Lead note: joint piece at the tip of a patient lift's fixed triangle.

Measure along the strut, back from the pivot axis, which lies across the machine. The strut is a 28 mm round tube; with its end plug it stops 28 mm before the pivot. It must slide out for assembly, and one M6 cross screw, parallel to the pivot and 46 mm before it, secures it. At the same 46 mm a 28 mm tie tube arrives at 78° to the strut and is welded on. Two 4 mm plates, 32 mm apart inside, are welded to the flanks from 60 mm before the pivot onward and carry the pivot screw.

Between the plates a round hub, 50 mm in diameter, turns through 60°. No finger may get in beside it: keep gaps under 4 mm. The pivot pulls with up to 2,300 N, mostly along the tie. 300 a year, indoors.

The piece needs flat flanks 32 mm apart for the plates, a flat face for the tie and a bore for a round tube. Square tube of 32 × 32 × 1.5 mm in S235 gives all of these as bought: it is 29 mm wide inside, so the strut slides in with 0.5 mm a side.

It is sawn 62 mm long, from 85 to 23 mm before the pivot, so it surrounds the strut on both sides of the tie. One 6.6 mm hole crosses it 46 mm before the pivot, on the tie's axis.

The mouth would otherwise touch the hub or leave an open wedge. It is coped with a 55 mm circle about the pivot, 2.5 mm clear of the hub, and because the hub is round the gap stays the same at every angle. The wall can be thin, since the 4 mm plates lie on both flanks and lead the pivot's pull back to the tie.

The part in build123d (millimetres):

```python
"""Strut collar. z = 0 is its end 85 mm before the pivot, and z runs along the strut toward the pivot; x is parallel to the pivot.

COLLAR_FROM, COLLAR_TO, COLLAR_BOLT and PIVOT_ALONG are measured up the strut from its foot, 270 mm before the pivot.
"""

from build123d import *

CLEAR = {3: 3.4, 4: 4.5, 5: 5.5, 6: 6.6, 8: 8.5, 10: 10.5}  # clearance holes
TUBE = 28
SLEEVE, SLEEVE_WALL = 32, 1.5  # square tube that slides over it
COLLAR_FROM, COLLAR_TO, COLLAR_BOLT = 185, 247, 224
PIVOT_ALONG = 270
BOSS, BOSS_GAP = 50, 2.5  # the arm ends in a round hub, and the collar's mouth is coped round it, so no finger gets into the pivot


def aim(at, z, x=None):
    """A place whose z axis points along z."""
    return Location(Plane(Vector(at), x_dir=x, z_dir=z) if x is not None else Plane(Vector(at), z_dir=z))


X = Vector(1, 0, 0)
COLLAR_HOLES = [((0, 0, COLLAR_BOLT - COLLAR_FROM), X, CLEAR[6]), ((0, 0, PIVOT_ALONG - COLLAR_FROM), X, BOSS + 2 * BOSS_GAP)]


def bore(holes, length=2 * TUBE):
    """Cross holes or copes, cut from the part that is being built."""
    for at, way, d in holes:
        with Locations(aim(at, way)):
            Cylinder(d / 2, length, mode=Mode.SUBTRACT)


width = SLEEVE
depth = SLEEVE
start = 0
end = COLLAR_TO - COLLAR_FROM
wall = SLEEVE_WALL
holes = COLLAR_HOLES

with BuildPart() as tube:
    with BuildSketch(Plane.XY.offset(start)):
        RectangleRounded(width, depth, 2 * wall)
        RectangleRounded(width - 2 * wall, depth - 2 * wall, wall, mode=Mode.SUBTRACT)
    extrude(amount=end - start)
    bore(holes)

result = tube.part
```
